This part keeps room light out of a gel imager's chamber where the door meets it. It sits on the flat inner face of the door.

- A steel lip stands 5 mm out from the chamber's frame. It is 1.5 mm thick, and its centre line is a rectangle of 316 mm wide by 224 mm high with 4.5 mm corners.
- When shut, the door's face is 9 mm from the frame.
- A 35 N magnet catch pulls the door shut, and must also press in a switch plunger.
- From the lip's centre, the door's face is free to 168 mm at each side, 119 mm above and 116.5 mm below. Inside the ring, screw heads reach 153.3 mm to each side.
- Ten-minute exposures must show no trace of light.
- The door is opened and shut for every sample, at 15 to 30 °C.
- Yearly need: 600.

Light must be stopped with only a small share of the catch's 35 N. I use soft black open-cell foam that yields at about 3.5 kPa. The lip presses on some 1,070 x 1.5 mm of it, which gives 5.6 N.

At 6 mm thick, the foam overlaps the 5 mm lip by 6 + 5 - 9 = 2 mm. That third of its thickness takes up small errors in how the door hangs.

The ring is 8 mm wide, centred on the lip, so 3.25 mm of foam remains on either side of the edge if the door sits off centre. Its opening of 308 x 216 mm just clears the screw heads, by 0.7 mm a side.

It is die cut as one closed ring, because a joint would be a path for light. The web is wider than it is thick, so it cuts cleanly and does not roll over under the lip. Adhesive holds it to the door.

CAD program (OpenSCAD, mm):

```openscad
// Door gasket. Soft open-cell foam of 3.5 kPa, as cut; the lip sinks a third into it.
// It lies flat, centred on the lip's centre: its height on the door runs along x, its width along y.

$fn = 96;
eps = 0.01;

MOUTH_Y = 156;
MOUTH_Z = [30, 250];
LIP = [MOUTH_Z[1] - MOUTH_Z[0] + 4, 2 * MOUTH_Y + 4];
GASKET = [8, 6];

module rounded_rectangle(x, y, r) {
    offset(r = r)
        square([x - 2 * r, y - 2 * r], center = true);
}

module frame_of(x, y, web, thick) {
    difference() {
        linear_extrude(thick)
            rounded_rectangle(x + 2 * web, y + 2 * web, 3);
        translate([0, 0, -eps])
            linear_extrude(thick + 2 * eps)
                rounded_rectangle(x, y, 2);
    }
}

frame_of(LIP[0] - GASKET[0], LIP[1] - GASKET[0], GASKET[0], GASKET[1]);
```
